A cat ball rolls because a heavy core hangs inside it and resists the motor. This weight must add at least 0.5 mN m of righting moment about the ball's axis. Measured from that axis in mm, it has the space inside radius 15.2 and below y = -4.6, less the motor's sleeve, a 12.4 mm round with flats 10.4 apart, centred at y = -7.2. Along the axis there are 8.7 mm between its seat and the fingers that hold it down, of which squeezed foam takes 1 mm. A lithium pouch cell lies close by, and the ball is dropped often. Cheap enough for 300,000 toys a year, please.

Moment counts here, not weight alone, so the metal belongs as low as the space allows. The plan is a segment of radius 15.1, cut off at y = -5.2 and notched to straddle the motor's sleeve with 0.15 mm of clearance. At 7.7 mm high it holds 0.92 cm³, or 6.2 g of sintered steel, centred almost 10 mm below the axis: 0.0062 × 9.81 × 9.8 = 0.60 mN m.

The outline is the same at every height, so iron powder can be pressed between two flat punches and sintered with no machining. That suits a cheap part in this number. Under the sleeve the section is about 2.5 mm in the middle and narrows to 2.1 mm at the notch's two lower corners. All corners in plan have a 1 mm radius, which helps the die fill. Tumbling takes off burrs that could pierce the cell. Resin then seals the pores, which would otherwise trap plating solution and rust from within, and plating keeps rust away.

The model, in CadQuery:

```python
"""Ballast."""

import math
import cadquery as cq

FIT = 0.1  # play a side where mouldings run or slide
MODULE, PINION_TEETH, WHEEL_TEETH = 0.3, 12, 36
CENTRES = MODULE * (PINION_TEETH + WHEEL_TEETH) / 2
MOTOR_ANGLE = -90
DRUM_R = 17.2
SLEEVE_WALL = 1.15
BALLAST_R, BALLAST_Y, BALLAST_H, BALLAST_PLAY = 15.1, -5.2, 7.7, 0.15
MOTOR_D = 10
MOTOR_FLATS = 8


def polar(r, angle):
    return (r * math.cos(math.radians(angle)), r * math.sin(math.radians(angle)))


MOTOR_AT = polar(CENTRES, MOTOR_ANGLE)


def motor_outline(grow=0.0):
    """The section of the motor's can, a circle with two flats, grown all round."""
    r = MOTOR_D / 2 + grow
    y = MOTOR_FLATS / 2 + grow
    x = math.sqrt(r**2 - y**2)
    return (
        cq.Workplane("XY")
        .moveTo(-x, -y)
        .lineTo(x, -y)
        .threePointArc((r, 0), (x, y))
        .lineTo(-x, y)
        .threePointArc((-r, 0), (-x, -y))
        .close()
    )


sleeve = (
    motor_outline(FIT / 2 + SLEEVE_WALL + BALLAST_PLAY)
    .extrude(BALLAST_H)
    .translate((*MOTOR_AT, 0))
)
above = (
    cq.Workplane("XY")
    .center(0, BALLAST_Y + DRUM_R)
    .rect(2 * DRUM_R, 2 * DRUM_R)
    .extrude(BALLAST_H)
)

ballast = (
    cq.Workplane("XY")
    .circle(BALLAST_R)
    .extrude(BALLAST_H)
    .cut(above)
    .cut(sleeve)  # straddles the motor's sleeve
    .edges("|Z")
    .fillet(1)
)

result = ballast
```
